This part is the air cylinder of a miniature gripper and bolts under its guide head. Heights are from the centre of the bottom face; the head sits at Z 14.5.

- Piston: 15.85 mm, its O-ring made for a 16 mm bore. A 7 mm boss stops at Z 2.2, with the disc then at Z 3.6. The ring's groove travels from Z 4.2 to 11.0.
- Plug: 15.95 mm, from Z 11.88 to 14.5, with an O-ring's groove from Z 12.38 to 13.68 and its rim flaring at 30° to 16.4 mm. It must not drop in.
- Two M2 pan-head screws from below at (7.1, -6.9) and (-7.1, 6.9), heads 4 × 1.6 mm, not proud.
- A 2 mm m6 dowel at (-7.1, -6.9), pressed 3.5 mm into the top.
- Two M5 ports to ISO 16030 for 4 mm studs, in the bottom face. The -X port feeds under the piston, the other one over it.

Pressure is 8 bar at most. Stay within 18 mm of thickness and 40 mm of length. We need 1,000 a year.

A blind bore needs no bottom cap or cap seal, so the plug alone closes it. The block is milled from 7075 in two set-ups, bored, and hard anodised for the sliding ring. At 18 mm thick it keeps 1 mm walls at the broad faces; 8 bar gives 0.8 × 8 / 1 = 6.4 MPa there.

An 8 mm well stops the piston's boss. The bore's floor at Z 3.2 leaves 0.4 mm under the disc, so air gets behind it.

The screws take two corners, and the ports take the other two, at (-9.5, -5.5) and (9.5, 5.5). Each has a 7 mm sealing face. Only 0.48 mm is left between thread and bore, the price of a 26 mm long block.

A crescent 1.2 mm high joins the first port to the floor. The second climbs through a 2 mm riser and a 1 mm drilling, which opens at Z 11.7, above the piston ring's groove and below the plug's. The drilling slants 15°, so it can be drilled in a jig through the open bore.

The bore's mouth widens at 30° to 16.8 mm, leads the rings in and catches the plug's rim.

CAD program (build123d, mm):

```python
"""Cylinder. Origin: centre of the bottom face."""

from math import cos, radians, tan
from build123d import *

thickness = 18
edge = 0.3              # chamfer of outside edges and of large hole mouths
drill_angle = 140
M5 = (5, 0.8)
block_w, block_h, block_corner = 26, 14.5, 0.5
bore_d = 16
floor_z = 3.2
well_d, well_z = 8, 2.2             # the piston's boss stops in this well
seat_d, seat_angle = 16.8, 30       # the bore's lead-in for the seals, which also keeps the plug from dropping
tie_x, tie_y = 7.1, 6.9             # two screws on a diagonal hold the cylinder to the head
tie_hole_d = 2.2
notch_w, notch_h = 4.8, 1.6
port_x, port_y, port_mouth = 9.5, 5.5, 0.1          # a flat face of 7 across at least takes the fitting's seal
port_thread, port_depth = 6, 7.3                    # to the tap's tip; 4.5 of it are full thread
gate_d, gate_h, gate_reach = 8, 1.2, 9.6            # a crescent joins the opening port to the bore, under the seal's track
riser_d, air_d, air_z, air_angle = 2, 1, 11.7, 15   # drillings from the closing port to the bore, over the seal's track
dowel_d = 2
dowel_in = 3.5
pilot_d = 1.8
dowel_air = 1
seat_h = (seat_d - bore_d) / 2 / tan(radians(seat_angle))
ties = [(tie_x, -tie_y), (-tie_x, tie_y)]
dowel_at = (-tie_x, -tie_y)
open_port, close_port = (-port_x, -port_y), (port_x, port_y)
port_way = Vector(close_port).normalized()
gate_at = -port_way * (gate_reach - gate_d / 2)
air_way = (port_way - Vector(0, 0, tan(radians(air_angle)))).normalized()
air_start = port_way * bore_d / 2 + Vector(0, 0, air_z) - air_way * edge
air_l = edge + (Vector(close_port).length - bore_d / 2) / cos(radians(air_angle))
ON_BASE = (Align.CENTER, Align.CENTER, Align.MIN)
FROM_TOP = (Align.CENTER, Align.CENTER, Align.MAX)


def core_d(thread):
    return thread[0] - thread[1]


def point_h(d):
    return d / 2 / tan(radians(drill_angle / 2))


def stepped_hole(*steps, mouth=0.0, pointed=False):
    """The room of a hole that runs down from z = 0: (diameter, depth) steps, a chamfered mouth, a drill point."""
    rim = steps[0][0] / 2
    points, level = [(0, 0), (rim + mouth, 0)], mouth
    for d, depth in steps:
        points += [(d / 2, -level), (d / 2, -depth)]
        level = depth
    points.append((0, -level - (point_h(steps[-1][0]) if pointed else 0)))
    with BuildPart(mode=Mode.PRIVATE) as hole:
        with BuildSketch(Plane.XZ):
            Polygon(*dict.fromkeys(points), align=None)
        revolve(axis=Axis.Z)
    return hole.part


def bore(hole, direction, *places):
    """Cuts that hole into the piece being built, at each place of a face that looks along direction."""
    for place in places:
        add(Plane(place, z_dir=direction) * hole, mode=Mode.SUBTRACT)


def block_outline():
    with BuildSketch(mode=Mode.PRIVATE) as outline:
        Rectangle(block_w, thickness)
        chamfer(outline.vertices().group_by(Axis.X)[-1], block_corner)
    return outline.sketch


def notch_outline():
    with BuildSketch(mode=Mode.PRIVATE) as outline:
        with Locations((tie_x, -tie_y - notch_w / 2)):
            SlotCenterToCenter(notch_w, notch_w, rotation=90)
    return outline.sketch


with BuildPart() as cylinder:
    extrude(block_outline(), amount=block_h)
    chamfer(cylinder.edges().group_by(Axis.Z)[-1], edge)
    # blind bore with its well and its lead-in
    with Locations((0, 0, well_z)):
        Cylinder(well_d / 2, block_h, align=ON_BASE, mode=Mode.SUBTRACT)
    with Locations((0, 0, floor_z)):
        Cylinder(bore_d / 2, block_h, align=ON_BASE, mode=Mode.SUBTRACT)
    with Locations((0, 0, block_h)):
        Cone(bore_d / 2, seat_d / 2, seat_h, align=FROM_TOP, mode=Mode.SUBTRACT)
    # seats and holes of the two screws, and the dowel's hole
    with BuildSketch():
        with PolarLocations(0, 2):
            add(notch_outline())
    extrude(amount=notch_h, mode=Mode.SUBTRACT)
    with Locations(*ties):
        Cylinder(tie_hole_d / 2, block_h, align=ON_BASE, mode=Mode.SUBTRACT)
    dowel_hole = stepped_hole((dowel_d, dowel_in), (pilot_d, dowel_in + dowel_air), mouth=edge, pointed=True)
    bore(dowel_hole, (0, 0, 1), (*dowel_at, block_h))
    # air ports and their ways into the bore
    port = stepped_hole((M5[0], port_thread), (core_d(M5), port_depth), mouth=port_mouth, pointed=True)
    bore(port, (0, 0, -1), (*open_port, 0), (*close_port, 0))
    with Locations(gate_at + Vector(0, 0, floor_z)):
        Cylinder(gate_d / 2, gate_h, align=ON_BASE, mode=Mode.SUBTRACT)
    bore(stepped_hole((riser_d, air_z), pointed=True), (0, 0, -1), (*close_port, 0))
    bore(stepped_hole((air_d, air_l)), -air_way, air_start)

result = cylinder.part
```
